Five cables rise from a robot's sealed hull through an upright tube into its turret. The top of the tube must keep out rain and hosed water. Two identical pieces, stacked, will close it.

- The tube's bore is 35 mm.
- Cables, as x, y from the bore's axis and diameter, in mm: (−9, 4) 5; (9, −4) 5; (−2, −11) 4; (−10, −6) 3; (3, 6) 8.
- The cables already have their plugs on, and these don't pass through holes of cable size.
- Tube and cables turn together here, so nothing slides.
- The top 6 mm of the bore is free for the pair.

Make 60 a year, two for each robot.

Plugged cables can't be threaded through a tight hole, so the seal must open sideways. A soft disc does that: it is slit with a knife from edge to holes, laid round the cables and set in sealant. EPDM stands weather and cuts easily.

Each disc is 3 mm thick, so two fill the 6 mm. They can be slit along different lines, which leaves no straight path for water. The disc is 35.4 mm across, 0.4 mm over the bore, and so stays put while the sealant cures. The holes are exactly as large as their cables.

At least 4.5 mm of rubber remains between any hole and the rim, and about 5 mm between holes, so a slit disc doesn't tear in handling. The outline is flat and the quantity small. Laser cutting from sheet therefore needs no mould, and another set of cables only needs a new drawing.

CAD program (build123d, mm):

```python
"""Turret bung."""

from build123d import *

BUNG_T = 3
TURRET_CABLES = {"slew": (-9, 4, 5), "strut": (9, -4, 5), "tool": (-2, -11, 4), "encoder": (-10, -6, 3), "arm": (3, 6, 8)}  # x, y, diameter
CABLE_TUBE = (35, 40)


def disc(diameter, centre=(0, 0)):
    return Face(Wire.make_circle(diameter / 2, Plane((*centre, 0))))


def pad(sketch, start, end, plane=Plane.XY, mode=Mode.ADD):
    extrude(plane.offset(start) * sketch, end - start, dir=plane.z_dir, mode=mode)


def pocket(sketch, start, end, plane=Plane.XY):
    pad(sketch, start, end, plane, Mode.SUBTRACT)


diameter = CABLE_TUBE[0]
cables = TURRET_CABLES.values()

with BuildPart() as plug:
    pad(disc(diameter + 0.4), 0, BUNG_T)
    for x, y, size in cables:
        pocket(disc(size, (x, y)), 0, BUNG_T)

result = plug.part
```
